A link must tie a dispenser's toothed belt to the carriage of the rail beside it, and carry the home sensor's target.

Datum: middle of the carriage's top face; x forward, y along the rail, mm.

- Carriage: M3 threads at (±10, ±10). The same screws hold a slide block on top, whose underside must be 3 above the carriage.
- Belt: 6 wide, centred on x -28; its lower strand runs 3 above the carriage. A clamp, 23 x 16, holds it down with M3 screws at (-35.5, 0) and (-20.5, 0).
- Sensor target: a 6 mm steel pin hanging below at (-10, 30).
- Pull at motor stall: 79 N.
- At this level a carrier comes back to x 13.5 (beyond y 32, to 3.6; beyond -32, to -12.1); at the travel's end a 10 mm roller stands at (3, 39).
- Dry interior, 4 to 40 °C. Make 300 a year.

Block and belt both sit 3 mm above the carriage, so the link is a flat plate of that thickness, laser-cut without a bend. Stainless 304 gives the clamp's M3 screws six turns of firm thread in 3 mm.

A tongue 20 mm wide reaches out under the belt. At stall it bends in its own plane, where it is stiff: 79 x 12 / (3 x 20² / 6) = 5 MPa at its root.

The front edge stops at x 13, 0.5 mm short of the returning carrier. The sensor pin has to hang beyond the carriage's end, so it gets a tab of its own. This is only 12 mm wide and ends at y 36, which keeps it more than 2 mm from the roller.

The pin's hole is reamed 0.02 mm under size for a press fit. The four carriage holes are 3.4 mm wide, for M3 screws.

CAD program (FreeCAD, mm):

```python
"""Belt plate. Its top is at z = 0; the brief's datum, the middle of the carriage's top face, is at (-93, 0, -3) here, with the axes the same way round."""

import FreeCAD as App
import Part
from FreeCAD import Vector

PRESS = 0.02
CARRIAGE_L = 45
CARRIAGE_HOLES = [(a, b) for a in (-10, 10) for b in (-10, 10)]
GAP = 0.5
STAGE_X = 228
STAGE_Y = 78
CARRIER_T = 3
RAIL_X, RAIL_Y, STAGE_RAIL = 135, 5, 195
STAGE_RANGE = [RAIL_Y - STAGE_Y + s * (STAGE_RAIL - CARRIAGE_L) / 2 for s in (-1, 1)]
BELT_X = 107
CLAMP_HOLES = [(BELT_X - STAGE_X + a, 0) for a in (-7.5, 7.5)]
SHUTTLE_X = RAIL_X - STAGE_X
SHUTTLE_HOLES = [(SHUTTLE_X + a, b) for a, b in CARRIAGE_HOLES]
HOME_SENSOR = (125, 113.5)
HOME_PIN = (HOME_SENSOR[0] - STAGE_X, HOME_SENSOR[1] - STAGE_Y - STAGE_RANGE[1] - 3 - GAP)  # the steel that the home sensor sees
CLEAR = {2.5: 2.9, 3: 3.4, 4: 4.5}


def span(a0, a1, b0, b1):
    """A rectangular plate between limits, with its top at z = 0."""
    return Part.makeBox(a1 - a0, b1 - b0, CARRIER_T, Vector(a0, b0, -CARRIER_T))


def holes(shape, places, d, depth):
    return shape.cut([Part.makeCylinder(d / 2, depth, Vector(x, y, -depth)) for x, y in places])


p = span(BELT_X - STAGE_X - 13, SHUTTLE_X, -10, 10)
p = p.fuse([
    span(HOME_PIN[0] - 6, SHUTTLE_X + 13, -22, 22),
    span(HOME_PIN[0] - 6, HOME_PIN[0] + 6, 0, HOME_PIN[1] + 6),
]).removeSplitter()
p = p.makeFillet(1.5, [e for e in p.Edges if e.BoundBox.ZLength > CARRIER_T / 2])
p = holes(p, SHUTTLE_HOLES, CLEAR[3], CARRIER_T)
p = holes(p, CLAMP_HOLES, 3, CARRIER_T)
p = holes(p, [HOME_PIN], 6 - PRESS, CARRIER_T)

result = p
Part.show(result)
```
